At the front of a robot's elbow housing, a crossed roller bearing carries the turning forearm. Its outer ring, 126 mm across, lies in a bore with its face 2 mm below the housing's front. This part holds that ring in and carries a 116 × 128 × 6 mm lip seal, which runs on the hub inside it. The housing's front is 152 mm across and has eight M4 threads on a 139 mm circle. The forearm's shoulder turns 12 mm in front of that face. The tilting moment peaks at an estimated 300 N m, and dust must stay out. Plan for 1,500 a year.

Everything here is round, so it is turned from 6061-T6 tube, drilled and painted.

A 2 mm lip enters the bore and presses on the bearing's outer ring. The flange behind it stops 0.1 mm short of the housing, so the screws clamp the ring and not the casting. Liquid gasket fills that gap.

The flange ends 10 mm in front of the housing, which leaves 2 mm to the turning forearm. That depth takes the 6 mm seal, with a step behind it to press against. The screw heads are sunk 4.5 mm so that they stay below the front face.

At 300 N m the most loaded screw sees about 4 × 300 / (8 × 0.139) = 1.1 kN, which is modest for an M4.

CAD program (OpenSCAD, mm):

```openscad
// Roll retainer.

$fn = 96;
eps = 0.01;

LEAD = 0.5;
EASY = 0.1;
ROLL_R = 76;
CLEAR_4 = 4.5;
ROLL_BEARING_OUTER = 126;
NIP = 0.1;
ROLL_SEAL_OUTER = 128;

// Spots on a bolt circle.
module ring(d, count, first = 0) {
    for (k = [0 : count - 1])
        rotate([0, 0, first + 360 * k / count])
            translate([d / 2, 0, 0])
                children();
}

module retainer_spots() {
    ring(139, 8, 22.5) children();
}

function corner(p) = [p[0], p[1]];
function toward(a, b, size) = a + (b - a) * size / norm(b - a);

// The corners (r, z) of a turned profile; a third number is a chamfer.
function chamfered(profile) = let (n = len(profile)) [
    for (k = [0 : n - 1])
        let (
            p = corner(profile[k]),
            before = corner(profile[(k + n - 1) % n]),
            after = corner(profile[(k + 1) % n])
        )
        each len(profile[k]) > 2
            ? [toward(p, before, profile[k][2]), toward(p, after, profile[k][2])]
            : [p]
];

// A solid of revolution.
module spun(profile) {
    rotate_extrude($fn = 360)
        polygon(chamfered(profile));
}

module hole(level, d, depth) {
    translate([0, 0, level - depth])
        cylinder(d = d, h = depth + eps);
}

// Counterbores or spot faces whose floor is at the level.
module sunk(level, d, stock) {
    translate([0, 0, level])
        cylinder(d = d, h = stock + eps);
}

ROLL_RETAINER = [
    [60.5, -2],
    [ROLL_BEARING_OUTER / 2 - EASY, -2, 0.3],
    [ROLL_BEARING_OUTER / 2 - EASY, NIP],
    [ROLL_R, NIP],
    [ROLL_R, 10, 1],
    [ROLL_SEAL_OUTER / 2, 10, LEAD],
    [ROLL_SEAL_OUTER / 2, 4],
    [60.5, 4]
];

module retainer() {
    difference() {
        spun(ROLL_RETAINER);
        retainer_spots() {
            // screw heads
            sunk(5.5, 7.5, 4.5);
            // screws
            hole(5.5, CLEAR_4, 6);
        }
    }
}

retainer();
```
